A sweeper's broom lift has a hand lever bolted to a 4 mm steel crank, and the crank needs a fixed pivot on the inside of the body's 2 mm side panel. Measured from the panel's inner face, the crank's near face stands at 37.5 mm; its bore is 12.25 mm, and the panel has one 6.6 mm hole on the same axis. The crank swings about 22 degrees a few hundred times a week, must not wobble, and with 200 N at the lever loads the pivot with up to 600 N across its axis. A 24 mm washer keeps the crank on. 300 a year are wanted.

The load acts nearly 40 mm from a thin panel that has only one hole, so the foot must be broad. I turn the pivot from S235 bar at 36 mm diameter. The panel alone is too weak for it: the load's moment about the sheet is 600 x 39.5 = 23.7 Nm, which at the foot's edge would bend the 2 mm to 3 x 23,700 / (3.14 x 18 x 2²) = 314 MPa, and S235 yields at 235 MPa. So the pivot stands on a 4 mm steel doubler, 120 mm square with the same 6.6 mm hole, which I ask the panel's designer to weld inside the panel, all round its edge. The doubler by itself then bends to 3 x 21,300 / (3.14 x 18 x 4²) = 71 MPa at the foot's edge, and the sheet to 3 x 23,700 / (3.14 x 60 x 2²) = 94 MPa at the doubler's edge. The pivot bears on the doubler over its whole face, and the tilting moment there, 600 x 35.5 = 21.3 Nm, adds only about 1.2 kN to the pull of one M6 screw. I ask for that screw as an M6 x 16, which reaches 10 mm into the pivot through doubler and panel.

The body is 33.4 mm long, which with the doubler's 4 mm brings it to 0.1 mm from the crank's place. Its inner end is a 36 mm shoulder that keeps the crank from tilting, with a 12 mm spigot on which it turns. The spigot is 4.2 mm long against the crank's 4 mm, so the washer can be tightened fully and the crank still has 0.2 mm of play.

Both ends are tapped M6, 13 mm deep, and solid metal remains between the two holes. Zinc plating protects it, since paint would wear off the spigot.

CAD program (FreeCAD, mm):

```python
"""Lever boss."""

import FreeCAD as App
import Part
from FreeCAD import Vector

SKIN = 2
PLATE = 4
HEAVY = 6
PITCH = {4: 0.7, 5: 0.8, 6: 1, 8: 1.25, 12: 1, 16: 2, 20: 1.5}
BODY_Y = 412
DOUBLER = 4  # welded inside the side panel; the boss stands on it
ARM_Y = 366.5
ARM_OUT = ARM_Y + HEAVY
BOSS_D = 36
BOSS_L = BODY_Y - SKIN - DOUBLER - ARM_OUT - 0.1
SPIGOT = (12, PLATE + 0.2)


def blind(d, depth):
    """A blind hole down from the origin, with the run-out that a tap needs and the drill's point."""
    r, end = (d - PITCH[d]) / 2, depth + 3 * PITCH[d]
    thread = Part.makeCylinder(d / 2, depth, Vector(0, 0, -depth))
    runout = Part.makeCylinder(r, end - depth, Vector(0, 0, -end))
    point = Part.makeCone(0, r, 0.6 * r, Vector(0, 0, -end - 0.6 * r))
    return thread.multiFuse([runout, point])


hole = blind(6, 13)

boss = Part.makeCylinder(BOSS_D / 2, BOSS_L)
spigot = Part.makeCylinder(SPIGOT[0] / 2, SPIGOT[1], Vector(0, 0, BOSS_L))

result = (
    boss.fuse(spigot)
    .cut(hole.translated(Vector(0, 0, BOSS_L + SPIGOT[1])))
    .cut(hole.mirror(Vector(0, 0, 0), Vector(0, 0, 1)))
    .removeSplitter()
)
Part.show(result)
```
